The last air bellows on each digit of a therapy glove needs a closed end that passes its push to the cloth over the fingertip. Its neck is 12 mm in diameter and 4.5 mm long, followed by a tail 10 mm in diameter and 1.5 mm long. The axis runs 9.5 mm above the cloth, and the folds next to the bracket are 17 mm across. On three digits only 17 mm are left from the last fold to the end of the fingertip. The air reaches 130 kPa, which makes a push of 16 N, and vacuum reverses it. The wearer handles objects and bumps into things. We use 15,000 a year.

With 17 mm of fingertip to stand on, the bracket is kept to 10 mm: 4.5 for the neck, a chamber behind it that clears the tail, and an end wall that closes the air way. The end has draft, so this wall is 1.5 mm thick at the chamber's bottom and 1.3 mm at its top. The neck is bonded in a 12.1 mm socket and stops on a shoulder, so it can't be pushed too deep.

The short sole makes tipping harder to hold: 16 N at 9.5 mm is 152 N mm. Three stitches on each side bear it, at up to about 6.5 N each if the bracket tips about its far edge. They lie 9.7 mm from the middle, outside the folds, on a sole 22 mm wide and 1.4 mm thick.

ABS, injection moulded, is airtight, takes the adhesive and suits 15,000 a year. One slide forms the socket. The top is a half round of 8 mm radius, which doesn't catch on things that pass across the finger, and pockets from below keep the walls thin. That helps only across the finger: the end toward the fingertip is a flat face that stands 17.5 mm above the cloth, and a sharp edge there would catch and scratch when the wearer reaches forward. So this edge is rounded to 1 mm, up both sides and over the top. The rounding ends on the sole, which keeps its full 10 mm against tipping and stands only 1.2 mm above the cloth.

The model, in build123d:

```python
"""Tip bracket. X runs along the bellows' axis, from the last fold toward the fingertip, and Z away from the cloth, which lies at z = -9.5."""

import math
from build123d import *

DRAFT = 1  # degrees, on moulded walls
SLOPE = math.tan(math.radians(DRAFT))
GLUE = 0.05  # bond line
RISE = 9.5  # from the cloth to the bellows' axis
NECK_D = 12
NECK_L = 4.5
NECK_STEP = 0.7
BRACKET_W, BRACKET_WALL = 16, 1.6
TIP_L = 10
TIP_R = 1  # round the end toward the fingertip, so that it doesn't catch or scratch
SOLE_W, SOLE_T, STITCH_Y, STITCH_PITCH, NEEDLE_D = 22, 1.4, 9.7, 3, 1.2  # the bracket is stitched down along two flanges, clear of the bellows; no cloth covers them
FOOT_SET = 0.2  # how far a hard foot presses into the cloth


def saddle(length):
    """A bracket's outside: a round top about the X axis, from x = 0 on, with a rounded far end, and a sole that is cored out from below and has a row of stitch holes on each side."""
    r, foot, lean = BRACKET_W / 2, RISE + FOOT_SET, math.radians(DRAFT)
    side, high, base = r * math.cos(lean), r * math.sin(lean), r / math.cos(lean) + foot * SLOPE
    with BuildPart() as block:
        with BuildSketch(Plane.YZ):
            with BuildLine():  # the round top runs smoothly into the sides, so that one rounding follows them all
                ThreePointArc((side, high), (0, r), (-side, high))
                Polyline((-side, high), (-base, -foot), (base, -foot), (side, high))
            make_face()
        extrude(amount=length + 1, both=True)
        with BuildSketch(Plane.XY.offset(-foot)) as sole:  # the ends have draft from the sole up
            with Locations((length / 2, 0)):
                RectangleRounded(length, SOLE_W, 1)
        extrude(amount=foot + r + 1, taper=DRAFT, mode=Mode.INTERSECT)
        fillet(block.faces().sort_by(Axis.X)[-1].edges().sort_by(Axis.Z)[1:], TIP_R)  # all but the edge on the cloth
        extrude(sole.sketch, amount=SOLE_T, taper=DRAFT)  # the sole keeps its full length
        with BuildSketch(Plane.XY.offset(-foot)):
            with Locations((length / 2, 0)), GridLocations(STITCH_PITCH, 2 * STITCH_Y, length // STITCH_PITCH, 2):
                Circle(NEEDLE_D / 2)
        extrude(amount=SOLE_T, mode=Mode.SUBTRACT)
        for y, wide, deep in ((0, 5.6, 2), (-5.6, 2.2, 4), (5.6, 2.2, 4)):
            with BuildSketch(Plane.XY.offset(-foot)):
                with Locations((length / 2, y)):
                    RectangleRounded(length - 2 * BRACKET_WALL, wide, 0.8)
            extrude(amount=deep, taper=DRAFT, mode=Mode.SUBTRACT)
    return block.part


def about_x(outline):
    """The solid that an outline of (x, radius) sweeps round the X axis."""
    with BuildPart() as turned:
        with BuildSketch():
            Polygon((outline[0][0], 0), *outline, (outline[-1][0], 0), align=None)
        revolve(axis=Axis.X)
    return turned.part


def neck_socket(x, sign, to):
    """Outline of the socket that takes a bellows' neck at x, and of the air passage behind it."""
    seat, bore = NECK_D / 2 + GLUE, NECK_D / 2 - NECK_STEP
    return [(x - sign, seat + 0.4), (x + sign * 0.1, seat + 0.4), (x + sign * 0.5, seat), (x + sign * NECK_L, seat), (x + sign * NECK_L, bore), (to, bore - abs(to - x) * SLOPE)]


with BuildPart() as bracket:
    add(saddle(TIP_L))
    add(about_x(neck_socket(0, 1, TIP_L - BRACKET_WALL)), mode=Mode.SUBTRACT)

result = bracket.part
```
